- Six of these side by side form the work table of a desktop router for wood, plastics, brass and aluminium.
- Users clamp work with their own M6 hexagon bolts and nuts, at up to 4 N m. Clamping rows should be 30 mm apart across the whole table.
- The base is 520 mm long. Each end rests on 35 mm of support, which leaves 450 mm clear.
- Planks lie at a pitch of 60 mm, between edge strips 360 mm apart. Widths vary a little from one production run to the next.
- One M6 bolt comes up from below at each end, on the plank's middle line, 25 mm from the end. It reaches 9 mm in and needs a nut.
- The carriage passes 98 mm above the supports, and work 70 mm high must go under it.
- Load: 100 N of cutting at mid-length, and a share of 20 kg of work.
- Two people carry the machine, so the six should stay under 5 kg.
- 4,800 a year.

At 4,800 a year, slots that run the full length are cheapest straight from a die. The plank is a 6063-T6 extrusion, 59.7 x 15 mm, sawn to 520 mm. The missing 0.3 mm takes up the scatter in width.

Two slots above, 30 mm apart, keep that pitch across the seams. The third, below, takes the nuts of the fixing bolts. All have a 6.3 mm throat and a 10.5 mm chamber: an M6 hexagon, 10 mm over its flats, slides along but can't turn.

The slots' lips are 3 mm thick. At 4 N m a bolt pulls 4/(0.2 x 0.006) = 3,300 N, half on each lip, about 1.2 mm from its root: 1,650 x 1.2/(10 x 3²/6) = 132 N/mm². That is below yield, but leaves little for a heavier hand.

With a second moment of area of about 12,800 mm⁴, 100 N at the middle bends one plank 0.21 mm; work clamped across several shares it. The edge grooves save 0.16 kg a plank.

The part in build123d (millimetres):

```python
"""Bed plank."""

from build123d import *

REAR = (0, 1, 0)
BASE_L = 520
PLANK_PITCH = 60
PLANK_T = 15
SLOT_PITCH = 30
PLANK_SEAM = 0.3  # takes up the scatter of the extrusion's width; the table's middle seam, which lies over a ball screw, is pushed shut as the planks are bolted down
SLOT_THROAT, SLOT_W, SLOT_LIP, SLOT_WALL, SLOT_DEPTH = 6.3, 10.5, 3, 8.3, 10.5  # for M6 hexagons, ISO 4017 and 4032, tightened to 4 N m
EDGE_SLOT_LIP, EDGE_SLOT_W, EDGE_SLOT_DEPTH = 2, 9.5, 7
DIE_R = 0.4  # the corners of extruded sections
PLANK_W = PLANK_PITCH - PLANK_SEAM
SIDES = (-1, 1)


def plank_section():
    """Two slots above for the work, one below for the fixing bolts' nuts, one in each edge."""
    half = [(SLOT_THROAT / 2, 0), (SLOT_THROAT / 2, SLOT_LIP), (SLOT_W / 2, SLOT_LIP), (SLOT_W / 2, SLOT_WALL), (SLOT_W / 2 - SLOT_DEPTH + SLOT_WALL, SLOT_DEPTH)]
    flared = [(SLOT_THROAT / 2, 0), (SLOT_THROAT / 2, EDGE_SLOT_LIP), (EDGE_SLOT_W / 2, EDGE_SLOT_LIP + (EDGE_SLOT_W - SLOT_THROAT) / 2), (EDGE_SLOT_W / 2, EDGE_SLOT_DEPTH)]
    with BuildSketch() as section:
        Rectangle(PLANK_W, PLANK_T, align=(Align.CENTER, Align.MIN))
        with Locations(Pos(), *[Pos(s * SLOT_PITCH / 2, PLANK_T) * Rot(0, 0, 180) for s in SIDES]):
            Polygon(*half, *[(-x, y) for x, y in reversed(half)], align=None, mode=Mode.SUBTRACT)
        with Locations(*[Pos(s * PLANK_W / 2, PLANK_T / 2) * Rot(0, 0, 90 * s) for s in SIDES]):
            Polygon(*flared, *[(-x, y) for x, y in reversed(flared)], align=None, mode=Mode.SUBTRACT)
        fillet(section.vertices(), DIE_R)
    return section.sketch


section = Plane.XZ * plank_section()
with BuildPart() as plank:
    extrude(section, amount=BASE_L, dir=REAR)

result = plank.part
```
